Please design the carrier for a scale pointer on a saw sled's length stop. It hangs under a fixed plate whose underside is 19 mm above the scale.

The plate has a 5.5 mm slot along the track. Two M4 thumb screws pass down through it, 24 mm apart, and reach 18 mm below the plate. One must lock the carrier to the plate. The other must lock the pointer, by a nut under it, and free it while the carrier stays put.

The pointer is a slotted bar, 10 wide and 8 high. It slides along the track with both screws through its slot, 0.5 mm above the scale, and must not swivel. A block's side wall lies 9.5 mm from the slot's centreline. Along the track, an arm swings past 11 mm beyond one of the screws.

Only fingers load it, but the locks are used often and dust is everywhere. We build 1,000 a year.

Freeing the pointer alone takes two different holes. One is tapped M4, so its screw draws the carrier up against the plate. The other is a 4.3 mm clearance hole, so its screw pulls only on the nut under the pointer.

The pointer's top lies 8.5 mm above the scale, so the groove's roof must be 10.5 mm below the plate. That roof also gives the M4 thread 10.5 mm of length, ample for aluminium that is tightened often. The groove is 10.2 wide for the 10 mm bar and runs the full 42 mm, which keeps the pointer from swivelling.

Overall height is 18 mm: the screw tips end level with the underside, and the carrier clears the scale by 1 mm. A width of 15 leaves 2.4 mm walls beside the groove and 2 mm to the block. It is milled from 6061-T6 bar and black anodised.

CAD program (CadQuery, mm):

```python
"""Holder. z runs up from its underside, which lies 1 mm above the scale.

Its tapped hole, toward +y, takes the thumb screw farther from the arm.
"""

import cadquery as cq

EDGE = 0.5  # chamfer on the stops' pieces
CLEAR = {3: 3.4, 3.5: 3.9, 4: 4.3, 5: 5.5, 6: 6.6}
SMALL_R = 1
HOLDER_L, HOLDER_W, HOLDER_H = 42, 15, 18
GUIDE_W, GUIDE_H = 10.2, 7.5  # the pointer slides in this groove, clear of the raised arm
THUMB = 4
THUMB_SPAN = 24

holder = (
    cq.Workplane("XY")
    .rect(HOLDER_W, HOLDER_L)
    .extrude(HOLDER_H)
    .edges("|Z")
    .fillet(SMALL_R)
    .faces(">Z")
    .edges()
    .chamfer(EDGE)
)
holder = holder.cut(cq.Workplane("XY").rect(GUIDE_W, HOLDER_L).extrude(GUIDE_H))
holder = (
    holder.faces(">Z")
    .workplane(origin=(0, 0, 0))
    .pushPoints([(0, THUMB_SPAN / 2)])
    .hole(THUMB)
    .pushPoints([(0, -THUMB_SPAN / 2)])
    .hole(CLEAR[THUMB])
)

result = holder
```
